- One of the eight middle sections of a 2 m folding ruler. It carries millimetre marks on both edges of both faces.
- Datum: first pivot, on the centreline. The second pivot is at 200 mm, on the opposite face.
- A 0.45 mm steel joint plate, 38 mm long, is centred on each pivot and stands 0.1 mm proud of the face. Its side flanges start bending 6.7 mm off the centreline, lean 19° inward and reach 2.8 mm deep.
- Four points per plate, 2.5 mm wide, enter the slat 4.5 mm off the centreline. Their inner faces are 19.7 mm from the pivot; they reach 2 mm deep.
- Behind the plate: a trough 31.3 × 10.3 mm, 0.85 mm deep, or a spring 31 × 9.4 mm, 1.15 mm deep; also a 6 mm rivet head, 1.55 mm deep.
- Sections stack at 3.6 mm pitch; width at most 20 mm, mass 11 g.
- Loads: 1.1 Nm bending at a joint; 100 N endwise.
- Damp sites. 4 million a year.

Eleven grams rules out solid metal, so the slat is beech with its grain lengthwise: a 248 × 17 × 3.3 mm blank weighs about 10 g. It is sawn from planed strip, routed and painted.

At each joint the edges are cut to a neck 15.4 mm wide at the joint face, narrowing at 14° a side. The flanges close on this dovetail and cannot lift off. The plate's seat is 0.35 mm deep and 41.5 mm long, which leaves room to set the pivot by the scale.

One pocket, 32 × 10.6 × 1.3 mm, clears either trough or spring, so both ends are cut alike. A 7 mm socket, 1.8 mm deep, clears the rivet and leaves 1.5 mm of wood.

The 2 mm pilot holes are narrower than the points, which therefore cut into their walls. This is the weakest wood that bends without the plate's help: 1.1 Nm over about 17 mm³ is 65 MPa. Beech bears about 110 MPa dry and 80 MPa at 20% moisture, so the slat holds on damp sites, by a factor of 1.2. Soaked through, it bears only about 65 MPa, which leaves no margin. The slat runs 24 mm past each pivot, leaving 1.8 mm between the pilots and its rounded end.

Marks are V-grooves 0.2 mm deep.

The model, in FreeCAD:

```python
"""Inner slat."""

from math import radians, tan
import FreeCAD as App
import Part
from FreeCAD import Vector

PITCH = 200
WIDTH, THICK, EDGE_R = 17, 3.3, 0.5
GAP = 0.3                                   # between slats: only the plates rub
OVERHANG, END_R = 24, 30                    # wood beyond a pivot, and its rounded end
NECK_W, BEVEL = 15.4, 14                    # dovetail at a joint, widest at the joint face
RUNOUT_X, RUNOUT_R = 19.5, 19.1             # where the dovetail runs out, toward the slat's middle
TICK_DEPTH, TICK_ANGLE = 0.2, 60
TICK_MM, TICK_5MM, TICK_CM = 3, 4, 5
SHEET, BEND_R = 0.45, 0.7
PLATE_L = 38
WEDGE = 0.1                                 # left between the two plates of a joint, for wear
ANCHOR_Y = 4.5
SEAT_L, SEAT_DEPTH = 41.5, SHEET - (GAP - WEDGE) / 2  # with room to set the plate by the scale
EASE_L = PLATE_L + 0.5                      # of the seat's edges, under the bends
PLATE_FLAT = NECK_W / 2 - SEAT_DEPTH * tan(radians(BEVEL)) - BEND_R * tan(radians(45 + BEVEL / 2))  # axis to bend
POCKET_L, POCKET_W, POCKET_R, POCKET_DEPTH = 32, 10.6, 2.1, 1.3
SOCKET_D, SOCKET_DEPTH = 7, 1.8
PILOT_D, PILOT_DEPTH = 2, 2                 # narrower than the anchor, which is punched into its wall
BITE = 0.1                                  # at the anchor's middle; its edges go 0.7 into the wood
PILOT_X = PLATE_L / 2 + BEND_R + BITE + PILOT_D / 2

ORIGIN = Vector(0, 0, 0)
X, Y, Z = Vector(1, 0, 0), Vector(0, 1, 0), Vector(0, 0, 1)


def prism(points, direction):
    return Part.Face(Part.makePolygon(points + points[:1])).extrude(direction)


def tick_length(mm):
    return TICK_CM if mm % 10 == 0 else TICK_5MM if mm % 5 == 0 else TICK_MM


def tick(length):
    """A V-groove from a slat's front edge inward; the face is at z = 0."""
    half = 2 * TICK_DEPTH * tan(radians(TICK_ANGLE / 2))
    y = length - WIDTH / 2
    return prism(
        [Vector(0, y, -TICK_DEPTH), Vector(half, y, TICK_DEPTH), Vector(-half, y, TICK_DEPTH)],
        Vector(0, -(length + EDGE_R), 0),
    )


def joint_cuts():
    """What a joint takes out of a slat: pivot at the origin, joint face at z = 0, slat's end toward +x."""
    # dovetail on both edges
    runout_y = NECK_W / 2 + RUNOUT_R
    spread = THICK * tan(radians(BEVEL))
    runout = Part.makeCone(
        RUNOUT_R, RUNOUT_R + spread, THICK,
        Vector(-RUNOUT_X, runout_y, 0), Vector(0, 0, -1),
    )
    profile = [(NECK_W / 2, 0), (runout_y, 0), (runout_y, -THICK), (NECK_W / 2 - spread, -THICK)]
    dovetail = prism(
        [Vector(-RUNOUT_X, y, z) for y, z in profile],
        Vector(RUNOUT_X + OVERHANG, 0, 0),
    ).fuse(runout).removeSplitter()
    # seat of the plate, its edges eased for the bends
    seat = Part.makeBox(SEAT_L, WIDTH, SEAT_DEPTH, Vector(-SEAT_L / 2, -WIDTH / 2, -SEAT_DEPTH))
    ease = WIDTH / 2 - PLATE_FLAT
    edge = [(PLATE_FLAT, -SEAT_DEPTH), (WIDTH / 2, -SEAT_DEPTH - ease), (WIDTH / 2, 0)]
    eased = prism(
        [Vector(-EASE_L / 2, y, z) for y, z in edge + [(-y, z) for y, z in reversed(edge)]],
        Vector(EASE_L, 0, 0),
    )
    # pocket for trough or spring, socket for the rivet, pilots for the anchors
    pocket = Part.makeBox(
        POCKET_L, POCKET_W, POCKET_DEPTH,
        Vector(-POCKET_L / 2, -POCKET_W / 2, -POCKET_DEPTH),
    )
    pocket = pocket.makeFillet(POCKET_R, [e for e in pocket.Edges if e.BoundBox.ZLength > 1])
    socket = Part.makeCylinder(SOCKET_D / 2, SOCKET_DEPTH, Vector(0, 0, -SOCKET_DEPTH))
    pilots = [
        Part.makeCylinder(PILOT_D / 2, PILOT_DEPTH, Vector(x, y, -PILOT_DEPTH))
        for x in (-PILOT_X, PILOT_X) for y in (-ANCHOR_Y, ANCHOR_Y)
    ]
    joint = seat
    for cut in [eased, dovetail, dovetail.mirror(ORIGIN, Y), pocket, socket] + pilots:
        joint = joint.fuse(cut)
    return joint


start, end = -OVERHANG, PITCH + OVERHANG
left, right = start + END_R, end - END_R
outline = Part.Face(Part.Wire([
    Part.LineSegment(Vector(left, -END_R, -THICK), Vector(right, -END_R, -THICK)).toShape(),
    Part.Arc(Vector(right, -END_R, -THICK), Vector(end, 0, -THICK), Vector(right, END_R, -THICK)).toShape(),
    Part.LineSegment(Vector(right, END_R, -THICK), Vector(left, END_R, -THICK)).toShape(),
    Part.Arc(Vector(left, END_R, -THICK), Vector(start, 0, -THICK), Vector(left, -END_R, -THICK)).toShape(),
])).extrude(Vector(0, 0, 2 * THICK))
joint = joint_cuts()
wood = Part.makeBox(end - start, WIDTH, THICK, Vector(start, -WIDTH / 2, -THICK / 2))
wood = wood.makeFillet(EDGE_R, [e for e in wood.Edges if e.BoundBox.XLength > 1])
wood = wood.common(outline)
wood = wood.cut(joint.translated(Vector(PITCH, 0, THICK / 2)))
wood = wood.cut(joint.rotated(ORIGIN, Y, 180).translated(Vector(0, 0, -THICK / 2)))
wood = wood.removeSplitter()

# millimetre scale along both edges of both faces
ticks = {length: tick(length) for length in (TICK_MM, TICK_5MM, TICK_CM)}
scale = Part.makeCompound([
    ticks[tick_length(mm)]
    .rotated(ORIGIN, Z, edge)
    .translated(Vector(mm, 0, THICK / 2))
    .rotated(ORIGIN, X, turn)
    for turn in (0, 180) for edge in (0, 180) for mm in range(start + 1, end)
])

result = wood.cut(scale)
Part.show(result)
```
